Rear body shell of a small indoor robot, 20 a year. Millimetres: x from the centre line, y from the rear face, z from the ground.
- Lid, 390 wide, on top at z 87: M3 at x/y 0/6, ±102/6, ±121/82, ±189/101, ±189/180, ±189/259, ±128/265.
- Front body at y 271: M4 at x/z ±40/44, ±114/44, ±114/78; its two tapered keys, 10 wide and 2 deep, at x ±75. Cables pass above z 51, within x ±104.
- Drive wheels, 117 × 55, at x ±170, y 340, z 58.5. Lid and bodies step in to x ±135 at y 265 to clear them.
- Floor plate, 3 thick, underside z 25: M3 at 0/9, ±98/9, ±186/115, ±186/245, ±75/261.
- Casters swing 49 round ±166/36. Their mounts, 54 × 69 with 4 mm corners and a 0.5 mm bevel on top, reach up to z 84, with M8 on 41 × 56; 80 N in a hard set-down.
- Rear panel, z 45.5: switch 19.7 round with a 2 × 0.8 rib at the bottom, catches for 2 mm, x −80; M6 lamps, x −55, −40.5, −26, −11.5; meter hole 45.5 × 26.5, x 33; M12 socket, 11 over flats, x 81.

Electronics and motors give off 20 W inside.

Twenty shells a year do not repay a mould, so this is a PETG print with 3 mm walls. It prints upside down on its rim. The bottom stays open for the floor plate, so there is no large ceiling; only the bulkhead's edge across the 208 mm cable way and the 45.5 mm wide meter hole need support.

Each caster corner is a recess of 59 mm radius, 10 mm clear of the swing. Its 3 mm roof is clamped between lid and caster mount, and a 16 mm cove leads the load into the wall. It keeps the roof flat to 43 mm from the caster's axis, as the mount's top face reaches 41.7 mm at its inner corner. With a 20 mm cove the roof would be flat only to 39 mm, and the mount would run 0.2 mm into the cove. The lid's bosses start on the print bed and taper into the walls. The blocks for the floor screws have 45° flanks, which print without support.

The joint to the front body is a 4 mm bulkhead. Its M4 holes are 4.8 wide, since a print strays by about 0.2%, or 0.5 mm over the 228 mm between the outer screws. Round the switch the panel is thinned to 2 mm for the catches, with a keyway for the rib. Thirteen vent slots, slanted by 45°, let out only a watt or two of the 20 W. The rest leaves through lid, floor and walls, some 0.24 m² at about 4 W/m²K, so the air inside runs about 20 K warmer than the room.

CAD program (CadQuery, mm):

```python
"""Tub: the rear body shell. The deck is its lid, and the nose is the front body."""

import math
import cadquery as cq

SIDES = (1, -1)  # right, left


def both(*points):
    """Each point on the right, then on the left."""
    return [(s * x, *rest) for x, *rest in points for s in SIDES]


def grid(x, y, across, along):
    """The corners of a rectangle about x, y."""
    return [(x + i * across / 2, y + j * along / 2) for i in SIDES for j in SIDES]


WIDTH = 390
NOTCH_X, NOTCH_Y = 135, 265  # inner corner of the wheel notches
CORNER_R, NOTCH_R = 5, 2
BOTTOM_Z = 25
TUB_H = 62
RIM_Z = BOTTOM_Z + TUB_H
WALL = 3
FLOOR = 3
PANEL_PLAY = 0.2
FLOOR_Z = BOTTOM_Z + FLOOR
EDGE = 0.5  # broken edges and lead-ins
BOSS_D, BOSS_DEEP, BOSS_TAPER = 9, 9, 12
DECK_SCREWS = [  # place, and the point on the wall that the boss tapers into
    ((0, 6), (0, 3)),
    *[
        ((s * x, y), (s * u, v))
        for (x, y), (u, v) in (
            ((102, 6), (104, 6)),
            ((121, 82), (122.6438, 80.3197)),
            ((189, 101), (189, 98)),
            ((189, 180), (192, 180)),
            ((189, 259), (189, 262)),
            ((128, 265), (128, 267)),
        )
        for s in SIDES
    ],
]
SPLIT_Y, BULKHEAD = 271, 4
GATE_X, GATE_Z = 104, 51  # cable way over the bulkheads
KEY_X, KEY_W, KEY_H, KEY_PLAY = 75, 10, 2, 0.35
SPLIT_SCREWS = both((40, 44), (114, 44), (114, 78))
LEDGE, LEDGE_SEAT = (10, 11), 6  # the blocks that the floor is screwed to: width, reach
LEDGES = [  # place on the wall, and turn
    *[((x, WALL), 0) for x in (-98, 0, 98)],
    *[((side * (WIDTH / 2 - WALL), y), side * 90) for side in SIDES for y in (115, 245)],
    *[((side * KEY_X, SPLIT_Y - BULKHEAD), 180) for side in SIDES],
]
INSERTS = {2.5: (3.5, 4), 3: (4, 5.7), 4: (5.6, 8.1), 5: (6.4, 9.5)}  # thread: hole, length
CLEAR = {3: 3.4, 4: 4.5, 5: 5.5, 8: 9}
WIDE_CLEAR = {3: 3.8, 4: 4.8}  # M3 in the deck; M4 in the tub's bulkhead
PANEL_Z = 45.5
VENTS, VENT_PITCH, VENT_W, VENT_H, VENT_Z, VENT_SLANT = 13, 13.5, 5.5, 12, 72, 45
SWITCH_X = -80
SWITCH_BEZEL = 23
SWITCH_BODY = 19.7
SWITCH_PANEL = 2
SWITCH_RIB = (2, 0.8)  # width and height of the rib that keeps it from turning
LAMP_X = [-55 + 14.5 * k for k in range(4)]
LAMP_THREAD = 6
GAUGE_X = 33
GAUGE_HOLE = (45.5, 26.5)
JACK_X = 81
JACK_THREAD = 12
JACK_FLATS = 11
CASTER_X = 166
CASTER_Y = 36
RECESS_R, COVE_R, FLANGE_T = 59, 16, 3  # the cove stays clear of the caster mount's inner corner
BOLT_PITCH = (41, 56)
CASTER_BOLTS = [p for s in SIDES for p in grid(s * CASTER_X, CASTER_Y, *BOLT_PITCH)]


def block(inset, front):
    """The tub's plan, drawn in by inset and ending at front, over the tub's height."""
    x, nose, step = WIDTH / 2 - inset, NOTCH_X - inset, NOTCH_Y - inset
    half = [(x, inset), (x, step), (nose, step), (nose, front)]
    return (
        cq.Workplane("XY", origin=(0, 0, BOTTOM_Z))
        .polyline([*half, *[(-u, v) for u, v in reversed(half)]])
        .close()
        .extrude(TUB_H)
        .edges("|Z and <Y")
        .fillet(max(CORNER_R - inset, NOTCH_R))
        .edges("|Z")
        .filter(lambda e: abs(e.Center().y - step) < 0.01)
        .fillet(NOTCH_R)
    )


def recess(side, height, grow=0):
    """The room that a caster swings in, open to the side and the rear."""
    r, size = RECESS_R + grow, 4 * RECESS_R
    return (
        cq.Workplane("XY", origin=(side * (CASTER_X - r + size / 2), CASTER_Y + r - size / 2, 0))
        .rect(size, size)
        .extrude(height)
        .edges("|Z")
        .fillet(r)
    )


def tub_room():
    """The tub's inside."""
    room = block(WALL, SPLIT_Y - BULKHEAD)
    for side in SIDES:
        room = room.cut(recess(side, RIM_Z + 1, WALL))
    return room


def deck_boss(seat, wall):
    """The boss of a deck screw, tapering into the wall."""
    (x, y), (u, v) = seat, wall
    reach = 1 + WALL / 3 / math.hypot(u - x, v - y, BOTTOM_Z)
    base = cq.Workplane("XY", origin=(x, y, RIM_Z - BOSS_DEEP))
    taper = (
        base.circle(BOSS_D / 2)
        .workplane(offset=-BOSS_TAPER)
        .center((u - x) * reach, (v - y) * reach)
        .circle(WALL / 6)
        .loft()
    )
    head = cq.Workplane("XY", origin=(x, y, RIM_Z - BOSS_DEEP)).circle(BOSS_D / 2).extrude(BOSS_DEEP)
    return head.union(taper)


def insert_hole(d):
    return INSERTS[d][0] / 2, INSERTS[d][1] + 1.8


def swing_edge(edge):
    """Whether an edge is on the outer rim of a caster's recess."""
    c = edge.Center()
    at_rear = c.y < CORNER_R
    at_side = abs(c.x) > WIDTH / 2 - 0.01 and c.y < CASTER_Y + RECESS_R + 1
    return BOTTOM_Z + 1 < c.z < RIM_Z - FLANGE_T + 0.01 and (at_rear or at_side)


LEDGE_PLACES = [cq.Location(cq.Vector(x, y, FLOOR_Z), cq.Vector(0, 0, 1), turn) for (x, y), turn in LEDGES]

tub = block(0, SPLIT_Y)
for side in SIDES:
    tub = tub.cut(recess(side, RIM_Z - FLANGE_T).faces(">Z").edges().fillet(COVE_R))
tub = tub.edges().filter(swing_edge).fillet(FLANGE_T / 2)
tub = tub.faces("<Z").edges().chamfer(EDGE)
tub = tub.cut(tub_room())
for seat, wall in DECK_SCREWS:
    tub = tub.union(deck_boss(seat, wall))
ledge = (
    cq.Workplane("YZ")
    .polyline([(0, 0), (LEDGE[1], 0), (LEDGE[1], BOSS_DEEP), (0, BOSS_DEEP + LEDGE[1])])
    .close()
    .extrude(LEDGE[0] / 2, both=True)
)
for place in LEDGE_PLACES:
    tub = tub.union(cq.Workplane(obj=ledge.val().moved(place)))

# Joint to the nose
gate = (
    cq.Workplane("XY", origin=(0, SPLIT_Y, GATE_Z + TUB_H / 2))
    .box(2 * GATE_X, 4 * BULKHEAD, TUB_H)
    .edges("|Y")
    .fillet(8)
)
tub = tub.cut(gate)
key_w, key_h = KEY_W / 2 + KEY_PLAY, KEY_H + KEY_PLAY
key_tip = key_w - key_h / math.tan(math.radians(60))
for side in SIDES:
    key = (
        cq.Workplane("XY", origin=(side * KEY_X, SPLIT_Y, BOTTOM_Z))
        .polyline([(-key_w, 0), (-key_tip, -key_h), (key_tip, -key_h), (key_w, 0)])
        .close()
        .extrude(TUB_H)
    )
    tub = tub.cut(key)
tub = tub.cut(
    cq.Workplane("XZ", origin=(0, SPLIT_Y, 0))
    .pushPoints(SPLIT_SCREWS)
    .circle(WIDE_CLEAR[4] / 2)
    .extrude(BULKHEAD + 1)
)

# Inserts and caster bolts
insert_r, insert_deep = insert_hole(3)
rim = cq.Workplane("XY", origin=(0, 0, RIM_Z))
tub = tub.cut(rim.pushPoints([seat for seat, wall in DECK_SCREWS]).circle(insert_r).extrude(-insert_deep))
floor_insert = cq.Workplane("XY").center(0, LEDGE_SEAT).circle(insert_r).extrude(insert_deep)
for place in LEDGE_PLACES:
    tub = tub.cut(cq.Workplane(obj=floor_insert.val().moved(place)))
tub = tub.cut(
    cq.Workplane("XY", origin=(0, 0, RIM_Z))
    .pushPoints(CASTER_BOLTS)
    .circle(CLEAR[8] / 2)
    .extrude(-2 * FLANGE_T)
)

# Rear panel
lean = VENT_H / 2 * math.tan(math.radians(VENT_SLANT))
vent = cq.Sketch().polygon(
    [(i * VENT_W / 2 + j * lean, j * VENT_H / 2) for i, j in ((-1, -1), (1, -1), (1, 1), (-1, 1), (-1, -1))]
)
tub = tub.cut(
    cq.Workplane("XZ", origin=(0, 0, VENT_Z))
    .rarray(VENT_PITCH, 1, VENTS, 1)
    .placeSketch(vent)
    .extrude(-WALL)
)
tub = tub.edges(
    cq.selectors.BoxSelector((-GATE_X, -0.01, VENT_Z - VENT_H / 2 - 1), (GATE_X, 0.01, VENT_Z + VENT_H / 2 + 1))
).chamfer(EDGE)
rib_h = SWITCH_BODY / 2 + SWITCH_RIB[1] + PANEL_PLAY
switch = (
    cq.Workplane("XZ", origin=(SWITCH_X, 0, PANEL_Z))
    .circle(SWITCH_BODY / 2 + PANEL_PLAY)
    .extrude(-WALL)
    .union(
        cq.Workplane("XZ", origin=(SWITCH_X, 0, PANEL_Z - rib_h / 2))
        .rect(SWITCH_RIB[0] + 2 * PANEL_PLAY, rib_h)
        .extrude(-WALL)
    )  # keyway
)
lamps = (
    cq.Workplane("XZ")
    .pushPoints([(x, PANEL_Z) for x in LAMP_X])
    .circle(LAMP_THREAD / 2 + PANEL_PLAY)
    .extrude(-WALL)
)
gauge = cq.Workplane("XZ", origin=(GAUGE_X, 0, PANEL_Z)).rect(*GAUGE_HOLE).extrude(-WALL)
jack = (
    cq.Workplane("XZ", origin=(JACK_X, 0, PANEL_Z))
    .circle(JACK_THREAD / 2 + PANEL_PLAY)
    .extrude(-WALL)
    .intersect(
        cq.Workplane("XZ", origin=(JACK_X, 0, PANEL_Z))
        .rect(2 * JACK_THREAD, JACK_FLATS + 2 * PANEL_PLAY)
        .extrude(-WALL)
    )
)
tub = tub.cut(switch).cut(lamps).cut(gauge).cut(jack)
tub = tub.cut(  # the wall is thinned for the switch's catches
    cq.Workplane("XZ", origin=(SWITCH_X, SWITCH_PANEL, PANEL_Z)).circle(SWITCH_BEZEL / 2 + 1).extrude(-WALL)
)

result = tub
```
